In a robot's joint drive this part joins gear, output bearing and arm casting. Heights are from the casting's mounting face, positive toward the output.

- Casting: 136 mm bore below the face. Twelve M5 screws on a 145 mm circle, from 15° in steps of 30°, clamp bearing and part to it. A 4 mm dowel stands on that circle at 0°.
- Bearing: outer ring of 154 mm with a 119 mm bore, its face at +12. The inner ring, 117 mm across, turns with its near face at +14.5. The outer ring needs two M5 holding threads, at ±90° on the same circle, while the drive is handled.
- Gear: its fixed ring meets the part at −17 and centres by a 108 mm boss, 3 mm high. Twelve M6 screws of class 12.9 on a 120 mm circle, from 15°, reach 12 mm into the part. An O-ring in the fixed ring's face, 109 mm inside and 1.5 mm thick, seals against the part.
- The gear's cup, 102 mm across, turns inside.
- Peak torque 738 Nm. Grease must stay in.
- 1,000 a year.

Every interface here is round and shares one axis, so I turn it from 6061-T6 tube, which saves boring out the middle, then drill and tap it.

A 108 mm bore runs right through. It centres the gear's boss and leaves 3 mm round the cup. The body is 135.84 mm for the casting's bore, with a wall of 13.9 mm that has room for the M6 threads. Those are 14 mm deep, 2 mm past the screws' tips. At 15 kN each and a friction of 0.1 the twelve grip 12 × 15 × 60 × 0.1 = 1,080 Nm, above the 738 Nm peak.

The flange is 154 mm across, like the bearing, and 12 mm thick. A spigot 1.5 mm high and 118.96 mm across centres the bearing's outer ring. The dowel hole is reamed tight, so the pin stays in this part when the drive comes out.

The gear's O-ring keeps the grease in at −17. At +12 part and bearing meet metal on metal, and with nothing between them grease that creeps past the spigot would reach the M5 and dowel holes. So that face, clean and dry, gets a thin, unbroken bead of anaerobic flange sealant between spigot and holes, where it has 10 mm of land, before the bearing goes on. The bead lies nearer the holes, to keep surplus out of the bearing. The metal still meets, so the bearing's face stays at +12. Whoever changes the bearing cleans both faces and lays a new bead.

The model, in CadQuery:

```python
"""Large gear housing."""

import math
import cadquery as cq

EDGE = 0.5  # lead-in chamfers
SLIP, MILLED_SLIP = 0.04, 0.16  # play of a pilot or a bonded seat, on the diameter; of a pilot in a milled bore
TAP_LEAD = 2  # thread past a screw's tip
PITCH = {6: 1}
CLEAR = {5: 5.5}
PILOT, DOWEL = 1.5, 4
DOWEL_FIT = 0.02

# Bolt circles are (diameter, thread, count)
body_d = 136
flange_d = 154
flange_t = 12
mount = (145, 5, 12)
race_d = 118  # crossed roller
spline_bore = 108
gear_bolts = (120, 6, 12)
spline_top = -17
web_end = -38
motor_flange = gear_bolts[1] + 1
gear_screw = 40

# The face at flange_t gets a bead of anaerobic flange sealant between spigot and screw holes, which keeps the grease in
bore, pilot, spigot = spline_bore / 2, (body_d - MILLED_SLIP) / 2, (race_d + 1 - SLIP) / 2
rim, top = flange_d / 2, flange_t + PILOT
spigot_edge = 0.3 * PILOT

housing = (
    cq.Workplane("XZ")
    .polyline([
        (bore, spline_top + EDGE), (bore + EDGE, spline_top),
        (pilot - EDGE, spline_top), (pilot, spline_top + EDGE),
        (pilot, 0),
        (rim - EDGE, 0), (rim, EDGE),
        (rim, flange_t - EDGE), (rim - EDGE, flange_t),
        (spigot, flange_t),
        (spigot, top - spigot_edge), (spigot - spigot_edge, top),
        (bore + EDGE, top), (bore, top - EDGE),
    ])
    .close()
    .revolve(360, (0, 0), (0, 1))
)

# Mounting screws, retaining screws and dowel, through the flange
through = flange_t + 0.2
flange_holes = (
    cq.Workplane("XY", origin=(0, 0, -0.2))
    .polarArray(mount[0] / 2, 90 + 180 / mount[2], 360, mount[2])
    .circle(CLEAR[mount[1]] / 2)
    .extrude(through + 0.2)
    .pushPoints([(0, side * mount[0] / 2) for side in (1, -1)])
    .circle(mount[1] / 2)
    .extrude(through + 0.2)
    .pushPoints([(mount[0] / 2, 0)])
    .circle((min(mount[1], DOWEL) - DOWEL_FIT) / 2)
    .extrude(through + 0.2)
)

# Tapped blind holes for the gear's screws
thread = gear_screw - motor_flange - spline_top + web_end + TAP_LEAD
depth = thread + 3 * PITCH[gear_bolts[1]]
r = (gear_bolts[1] - PITCH[gear_bolts[1]]) / 2
tap = (
    cq.Workplane("XZ")
    .polyline([
        (0, -0.2), (gear_bolts[1] / 2, -0.2), (gear_bolts[1] / 2, thread),
        (r, thread), (r, depth), (0, depth + r * math.tan(math.radians(20))),
    ])
    .close()
    .revolve(360, (0, 0), (0, 1))
    .val()
)
gear_holes = (
    cq.Workplane("XY", origin=(0, 0, spline_top))
    .polarArray(gear_bolts[0] / 2, 90 + 180 / gear_bolts[2], 360, gear_bolts[2])
    .eachpoint(lambda loc: tap.moved(loc), True)
)

result = housing.cut(flange_holes).cut(gear_holes)
```
